The carriage couples a pipette's lead screw to a tip's piston, 30 N both ways, and travels 53 up and 3.2 down from home. It also resists 22 N mm of motor torque. Millimetres at home, from tip axis and foot, y rearward, points (x, z):
- Piston collar 6×3 on a 4 neck, underside z 20.
- Screw foot 6×3.5, base z 43, cross hole z 44.75.
- Rods of 3, x ±5.5, y −12.8.
- Hook levers 3.2 wide on 1.5 pins (±2.6, 27.8), stop pins (±6.8, 26.05), 9-long springs from (±8, 29).
- Pawl on a cross pin, z 40.5: strut 1.8 wide, horn 3.4, upright stop y −1.1; 9-long spring under y −7.3, z 39.5.
- Flange-lever heels (±7.45, 16.45), pushed to ±8.3 in the overtravel.
- Chassis cheeks 17.1 apart, top z 25.8; channel 23.2 wide; motor plate z 98.8, with a 15.1 hole on the axis, free up to the motor's pilot at z 100.
- Home sensor (5.4, 31), flag at y 9.8, seen below 2.

8,000 a year.

The carriage slides on steel rods and wedges levers aside, so it is moulded in acetal.

Its nose, 16.6 mm wide with rounded lower edges, runs between the cheeks and wedges the flange levers apart. The wider shoulder at z 29 lands on the cheeks after exactly 3.2 mm. A 6.3 mm pocket takes the piston's collar, and a 45° funnel centres it.

Above stands a tower 9.8 mm across. The screw's foot sits in a pocket inside it, held by the cross pin. A ledge 0.05 mm below the foot backs the pin up when the screw pushes. A slot to the rear gives the pawl its swing, and the step at its front stops it upright.

Two guides, 16.8 mm long and bored 3.1 mm, run on the rods. They take 22 / 11 = 2 N each from the motor's torque, and their tops meet the motor plate at full stroke. Ribs tie them to the tower.

The tool parts at the shoulder, and a slide from the rear cores the pawl's slot and the holes for the levers' pins. Guide bores are cored small and reamed, and the tower's cross holes are drilled in the same jig.

The model, in build123d:

```python
"""Carriage."""

import math
from build123d import *

HOME_X = 5.4
FLAG = (3.6, 8)
FLAG_Y = 9.8
FLANGE_T = 4.5
COLLAR_D = 6
COLLAR_T = 3
HEAD_HIGH = 13
HOOK_Z = 5.5
CATCH_PLAY = 0.3  # at home the piston hooks snap in this far under the collar
CATCH_Z = HOOK_Z + FLANGE_T + HEAD_HIGH - COLLAR_T - CATCH_PLAY
PIN_D = 1.5
PISTON_PIVOT = (2.6, 27.8)
PISTON_LEVER_W = 3.2
PISTON_SPRING_X = 8
PISTON_TAIL = (8.3, -1, 1.2)
PISTON_STOP = (6.8, PISTON_PIVOT[1] + PISTON_TAIL[1] - PIN_D / 2)
SMALL_SPRING = dict(wire=0.35, outer=3, active_coils=10, free_length=12, fitted_length=9)
SPRING_L, PEG_D, PEG_L = SMALL_SPRING["fitted_length"], 2, 1.5
STROKE = 53
OVERTRAVEL = 3.2
RODS = [(-5.5, -12.8), (5.5, -12.8)]
ROD_D = 3
GUIDE_D = 5.8
RAIL_Y = 6
CHEEK_TOP = 25.8
MOTOR_Z = 101.5
PLATE_T = 2.8
PLATE_Z = MOTOR_Z - PLATE_T
NOSE, NOSE_Z, NOSE_R, FUNNEL, BODY_HALF, SHOULDER_Z, ROOF_Z, BODY_TOP, TOWER_D = (16.6, 10.8), 17.5, 1, 1.7, 10.8, CHEEK_TOP + OVERTRAVEL, 31, 32.5, 9.8
GUIDE_BORE, GUIDE_L = ROD_D + 0.1, PLATE_Z + 0.1 - STROKE - SHOULDER_Z
SCREW_Z = 43
SCREW_FOOT = (6, 3.5)
CROSS_PIN_Z = SCREW_Z + SCREW_FOOT[1] / 2
PAWL_Z = 40.5
PAWL_W = 1.8
PAWL_FRONT = -1.1
PAWL_SPRING_Y = -7.3
PAWL_SPRING_Z = PAWL_Z - 1
HORN_W = 3.4


def tan(degrees):
    return math.tan(math.radians(degrees))


def upright(y):
    """The plane at y, with product x and z as its axes. It faces the front."""
    return Plane.XZ.offset(-y)


def pins(plane, places, d, length, taper=0, mode=Mode.ADD):
    """Round bosses or holes in the part being built."""
    with BuildSketch(plane) as discs:
        with Locations(*places):
            Circle(d / 2)
    extrude(discs.sketch, length, taper=taper, mode=mode)


def pads(plane, places, size, length, taper=0, mode=Mode.ADD):
    """Oblong ribs, pads or pockets in the part being built."""
    with BuildSketch(plane) as oblongs:
        with Locations(*places):
            Rectangle(*size)
    extrude(oblongs.sketch, length, taper=taper, mode=mode)


def both_sides(x, y):
    return [(-x, y), (x, y)]


def pawl_slot():
    """The pawl's room in the carriage, open to the rear, where it widens for the horn. The step at its front stops the pawl upright."""
    with BuildPart() as slot:
        top = SCREW_Z + SCREW_FOOT[1] + 0.5
        for front, low, wide in ((PAWL_FRONT, CATCH_Z + COLLAR_T - 0.5, PAWL_W), (-TOWER_D / 2, PAWL_Z - 2, PAWL_W), (0, PAWL_Z - 2, HORN_W)):
            pads(upright(front), [(0, (low + top) / 2)], (wide + 0.2 + (front + TOWER_D / 2) * 2 * tan(0.55), top - low), front - FLAG_Y - 2, -0.55)
    return slot.part


drilled = True

top, pocket_top = SCREW_Z + SCREW_FOOT[1], PISTON_PIVOT[1] + PISTON_TAIL[2] + SPRING_L
shoulder, pocket, spring_seat = Plane.XY.offset(SHOULDER_Z), COLLAR_D + 0.3, PAWL_SPRING_Z - SPRING_L
with BuildPart() as carriage:
    pads(Plane.XY.offset(NOSE_Z), [(0, 0)], NOSE, SHOULDER_Z - NOSE_Z, -0.55)
    fillet(carriage.faces().sort_by(Axis.Z)[0].edges().filter_by(Axis.Y), NOSE_R)
    pads(shoulder, [(0, 0)], (2 * BODY_HALF, NOSE[1] + 0.22), BODY_TOP - SHOULDER_Z, 0.6)
    pins(shoulder, [(0, 0)], TOWER_D, top - SHOULDER_Z, 0.6)
    pins(shoulder, both_sides(PISTON_SPRING_X, 0), 5.5, pocket_top + 1.2 - SHOULDER_Z, 0.9)
    pads(shoulder, [(0, 0)], (2 * PISTON_SPRING_X, 2.6), pocket_top - SHOULDER_Z, 0.9)
    pins(shoulder, RODS, GUIDE_D, GUIDE_L, 0.9)
    for x, y in RODS:
        root = Vector(0.5 * x, 0.2 * y)
        arm = Vector(x, y) - root
        with BuildSketch(shoulder):
            with Locations(root + arm / 2):
                Rectangle(arm.length, 2, rotation=math.degrees(math.atan2(arm.Y, arm.X)))
        extrude(amount=SCREW_Z - SHOULDER_Z, taper=0.6)
    # seat of the pawl's spring; flag that the home sensor sees from 2 over home downward and nowhere else
    pads(shoulder, [(0, PAWL_SPRING_Y)], (8, 4), spring_seat - SHOULDER_Z)
    pins(Plane.XY.offset(spring_seat), [(0, PAWL_SPRING_Y)], PEG_D, PEG_L)
    pads(shoulder, [(HOME_X, (FLAG_Y + 4.5) / 2)], (FLAG[0], FLAG_Y - 4.5), FLAG[1], 0.6)
    # piston pocket with its funnel, lever slot, spring pockets, seat of the screw's foot, pawl slot
    pins(Plane.XY.offset(PISTON_PIVOT[1] - 1), [(0, 0)], pocket, -10, -0.6, Mode.SUBTRACT)
    pins(Plane.XY.offset(NOSE_Z + FUNNEL), [(0, 0)], pocket, -FUNNEL, -45, Mode.SUBTRACT)
    pads(Plane.XY.offset(ROOF_Z), [(0, 0)], (30, PISTON_LEVER_W + 0.3), -14, -0.55, Mode.SUBTRACT)
    pins(Plane.XY.offset(pocket_top), both_sides(PISTON_SPRING_X, 0), SMALL_SPRING["outer"] + 0.25, ROOF_Z - pocket_top, -0.8, Mode.SUBTRACT)
    pins(Plane.XY.offset(BODY_TOP), [(0, 0)], SCREW_FOOT[0] - 1.4, top - BODY_TOP, -0.6, Mode.SUBTRACT)
    pins(Plane.XY.offset(SCREW_Z - 0.05), [(0, 0)], SCREW_FOOT[0] + 0.15, SCREW_FOOT[1] + 1, -0.6, Mode.SUBTRACT)
    add(pawl_slot(), mode=Mode.SUBTRACT)
    pins(upright(-RAIL_Y), [*both_sides(*PISTON_PIVOT), *both_sides(*PISTON_STOP)], PIN_D, -2 * RAIL_Y, mode=Mode.SUBTRACT)
    if drilled:
        pins(shoulder, RODS, GUIDE_BORE, GUIDE_L, mode=Mode.SUBTRACT)
        pins(Plane.YZ.offset(-RAIL_Y), [(0, PAWL_Z), (0, CROSS_PIN_Z)], PIN_D, 2 * RAIL_Y, mode=Mode.SUBTRACT)

result = carriage.part
```
